A belt-driven spindle needs a plate on top of its bearing housing to carry the motor, a sensor and an end stop. Take the spindle's axis at the housing's top as datum, with the motor toward −x. The housing is 56 mm across and has four M4 threads on a 46 mm circle, at 45° to the axes. The plate must hold down a bearing's 35 mm outer ring and clear its inner ring, 22.8 mm across. The motor hangs below at x = −89.7, shaft up: 22 mm pilot, M3 threads on a 31 mm square, with ±1.5 mm of belt adjustment. An M3 screw holds the sensor at y = −40.5. An 8 mm pin stands out from the spindle, 10.5 mm up, with its end at radius 34.5. It works through the half turn on the motor's side and must be stopped beyond it, against 1.3 N m. A 54 mm pulley begins 15.5 mm up. Yearly need: 1,000.

One laser-cut and bent plate does all four jobs. It is 3.04 mm S355, zinc plated; steel at that thickness gives the sensor's M3 screw six turns of thread without a nut.

A 31 mm hole covers the rim of the bearing's outer ring by 2 mm and leaves the inner ring free. The motor's pilot and screws sit in slots with 3 mm between end centres, which give the ±1.5 mm for the belt. A 20 mm wide tongue carries the sensor.

The stop is a finger, 24 mm wide, bent up on the side away from the motor. Its inner face lies at x = 31, so it clears the pulley by 4 mm yet stands in the pin's path. The pin meets it 62° past either end of the half turn. At 33 mm radius, 1.3 N m is only 39 N, mostly along the finger's width, where it is stiffest. The weak point is the overlap: the finger's corner catches just the last 1.5 mm of the pin, chamfer included.

CAD program (OpenSCAD, mm):

```openscad
// Drive plate.

$fn = 96;

CLEAR_3 = 3.4;
CLEAR_4 = 4.5;
BRACKET_T = 3.04;

HOUSING_D = 56;
HOUSING_TOP = 59;
HOUSING_SCREWS = cross_on(46);
STOP_Z = 69.5;
STOP_R = 34.5;
FINGER_W = 24;
BELT_SPAN = 89.7;
DRIVE_W = 58;
MOTOR_SCREWS = pattern(31, 31);
MOTOR_PILOT = 22;
SENSOR_EYE = 6;
TABLE_SENSOR = [0, -STOP_R - SENSOR_EYE];

eps = 0.01;

function grid(xs, ys) = [for (x = xs, y = ys) [x, y]];

function pattern(dx, dy, x = 0, y = 0) =
    grid([x - dx / 2, x + dx / 2], [y - dy / 2, y + dy / 2]);

function cross_on(d) = pattern(d * sin(45), d * sin(45));

module drill(places, d, depth) {
    for (p = places)
        translate([p[0], p[1], -eps])
            cylinder(d = d, h = depth + 2 * eps);
}

// Rounded rectangle with its low corner at the origin.
module rounded_rectangle(size, r) {
    translate([r, r])
        offset(r = r)
            square([size[0] - 2 * r, size[1] - 2 * r]);
}

// Slot along x; length is between the centres of its ends.
module slot(length, d) {
    hull()
        for (x = [-length / 2, length / 2])
            translate([x, 0])
                circle(d = d);
}

// A square bend and its leg, rising from a sheet that ends at x = 0.
module flange(width, length, t) {
    translate([0, 0, 2 * t])
        rotate([90, 0, 0])
            linear_extrude(width, center = true) {
                intersection() {
                    difference() {
                        circle(2 * t);
                        circle(t);
                    }
                    translate([0, -2 * t])
                        square(2 * t);
                }
                translate([t, 0])
                    square([t, length - t]);
                // root in the sheet
                translate([-eps, -2 * t])
                    square([2 * eps, t]);
            }
}

module outline() {
    difference() {
        union() {
            translate([-BELT_SPAN - 26, -DRIVE_W / 2])
                rounded_rectangle([HOUSING_D / 2 + BELT_SPAN + 26, DRIVE_W], 5);
            translate([-10, TABLE_SENSOR[1] - 7])
                rounded_rectangle([20, 30], 5);
        }
        translate([-BELT_SPAN, 0]) { // the motor slides to tighten the belt
            slot(3, MOTOR_PILOT + 0.4);
            for (p = MOTOR_SCREWS)
                translate(p)
                    slot(3, CLEAR_3);
        }
    }
}

module plate() {
    difference() {
        union() {
            linear_extrude(BRACKET_T)
                outline();
            translate([HOUSING_D / 2, 0, 0])
                flange(FINGER_W, STOP_Z + 7 - HOUSING_TOP - BRACKET_T, BRACKET_T);
        }
        drill([[0, 0]], 31, BRACKET_T);
        drill(HOUSING_SCREWS, CLEAR_4, BRACKET_T);
        drill([TABLE_SENSOR], 3, BRACKET_T);
    }
}

plate();
```
